The power supply of a hanging cleaning robot sits between two upright side plates. One part has to hold it there.

Requirements, from a datum midway between the plates, in the supply's mounting plane and at its mid-length:
- The side plates are 3.04 mm thick, and their inner faces stand 76 mm to each side. Each has two 5.5 mm holes, 110 mm above and below the middle and 17 mm from the mounting plane, on the supply's side.
- The supply is 134 wide, 280 long and 84 mm deep, and weighs 4.7 kg. Its M4 threads are at ±45 mm across and ±100 mm along.
- Cable glands 18 mm across leave both of its ends, 20 mm from the mounting plane, and must stay free.
- The supply is fitted on the bench; the unit is then screwed in from outside the plates.
- Every gram hangs on a rope. Outdoor air, 40 a year.

A shallow channel joins three faces in one piece: the web takes the supply and the flanges meet both side plates. I laser-cut it from 1.9 mm 5052 and fold it twice, 152 mm over the flanges to fill the space between the plates.

The flanges are 28 mm deep, enough to carry clinch nuts 17 mm from the mounting plane. The M5 screws then go in from outside, where a key reaches them. With 10 mm screws their tips stop 2 mm short of the supply's case.

The tray is 250 mm long, 30 less than the supply, so both ends with their glands stand free. The four screws sit near the corners, and the middle of the web has little to do. A 90 × 160 mm window there takes out about 73 g.

The model, in build123d:

```python
"""Supply tray."""

from build123d import *

THIN = 1.9
THIN_R = 2
CLEAR = {3: 3.4, 3.5: 3.9, 4: 4.5, 4.2: 4.6, 5: 5.5, 6: 6.6, 8: 9, 12: 13}
CLINCH_HOLE = 6.4
SIDE_X = 76
SUPPLY_D = 436
SUPPLY_L = 250
SUPPLY_FLANGE = 28
SUPPLY_BOLT = (419, 110)
SUPPLY_HOLES = [(x, u) for x in (-45, 45) for u in (-100, 100)]
SUPPLY_WINDOW = (90, 160)
X, U, D = Vector(1, 0, 0), Vector(0, 1, 0), Vector(0, 0, 1)
UP = (Align.CENTER, Align.CENTER, Align.MIN)
CUT = Mode.SUBTRACT


def at(x, y, z, way=D, across=None):
    """A place whose z points along way."""
    return Location(Plane((x, y, z), across or (U if abs(way.X) > 0.9 else X), way))


def rod(d, z0, z1, mode=Mode.ADD):
    with Locations((0, 0, min(z0, z1))):
        Cylinder(d / 2, abs(z1 - z0), align=UP, mode=mode)


def holes(points, d, z0=-80, z1=80):
    with Locations(*points):
        rod(d, z0, z1, CUT)


def folded(points, t, r):
    """The section of sheet t thick whose middle runs through points, with inside radius r."""
    points = [Vector(p) for p in points]
    lefts = [D.cross(b - a).normalized() for a, b in zip(points, points[1:])]
    corners = list(zip(points, lefts[:1] + lefts, lefts + lefts[-1:]))
    side = lambda s: [(p + (a + b) * (s * t / 2 / (1 + a.dot(b))), r + t * (s * a.cross(b).Z < 0)) for p, a, b in corners]
    with BuildSketch() as section:
        Polygon(*[p for p, _ in side(-1) + side(1)[::-1]], align=None)
        for p, radius in side(-1)[1:-1] + side(1)[1:-1]:
            fillet(section.vertices().sort_by_distance(p)[0], radius)
    return section.sketch


x = SIDE_X - THIN / 2
with BuildPart() as tray:
    extrude(Plane.XZ * folded([(-x, THIN - SUPPLY_FLANGE), (-x, THIN / 2), (x, THIN / 2), (x, THIN - SUPPLY_FLANGE)], THIN, THIN_R), SUPPLY_L / 2, both=True)
    with BuildSketch():
        RectangleRounded(*SUPPLY_WINDOW, 12)
    extrude(amount=THIN, mode=CUT)
    holes(SUPPLY_HOLES, CLEAR[4])
    holes([at(0, s * SUPPLY_BOLT[1], SUPPLY_BOLT[0] - SUPPLY_D, X) for s in (-1, 1)], CLINCH_HOLE)

result = tray.part
```
